Two fixed posts guide the bumper of a floor robot, and also end its travel. Design the post. Heights are in mm from the floor.

- It stands in a 5.6 hole in the robot's base, from z 16 to 18.8. Below z 16 the hole widens to 9.
- Above it, a boss of the upper shell ends at z 21.3, with a 2.1 pilot hole 8.7 deep on the same axis.
- Between base and boss slides the bumper's ABS tongue, z 19 to 21, with a slot 5.7 wide and 9.4 long.
- The tongue must travel 4.0 and stay free however firmly the post is fixed.
- Side load: 85 N when the robot hits a wall.
- It runs dry, among dust.
- 200,000 are needed a year.

A 9.4 slot and 4.0 of travel leave 5.4 for the post's diameter, with 0.3 of play across the slot.

The post is a sleeve with a 3.0 bore, held by a 2.6 thread-forming screw from below. From flange to tip it measures 5.3, the distance from z 16 to the boss. The screw therefore clamps base, sleeve and boss solid, and the 2.0 tongue keeps its 2.5 gap.

The flange is 8 across and 1.5 thick, and lies in the wider part of the hole. A 0.3 chamfer leads the tip through the slot.

Acetal slides dry on ABS. At 85 N it bears 85 / (5.4 × 2) = 7.9 MPa. It is moulded and gated on the flange, away from the sliding face.

The part in FreeCAD (millimetres):

```python
"""Bumper sleeve."""

import FreeCAD as App
import Part
from FreeCAD import Vector

Z_SEAM = 21
Z_SILL = 16
CLEAR = 3
SLEEVE_D = 5.4


def spun(profile):
    """A profile of (radius, z) revolved about z."""
    points = [Vector(r, 0, z) for r, z in profile]
    face = Part.Face(Part.makePolygon(points + points[:1]))
    return face.revolve(Vector(0, 0, 0), Vector(0, 0, 1), 360)


result = spun([
    (CLEAR / 2, Z_SILL - 1.5),
    (4, Z_SILL - 1.5),
    (4, Z_SILL),
    (SLEEVE_D / 2, Z_SILL),
    (SLEEVE_D / 2, Z_SEAM),
    (SLEEVE_D / 2 - 0.3, Z_SEAM + 0.3),
    (CLEAR / 2, Z_SEAM + 0.3),
])
Part.show(result)
```
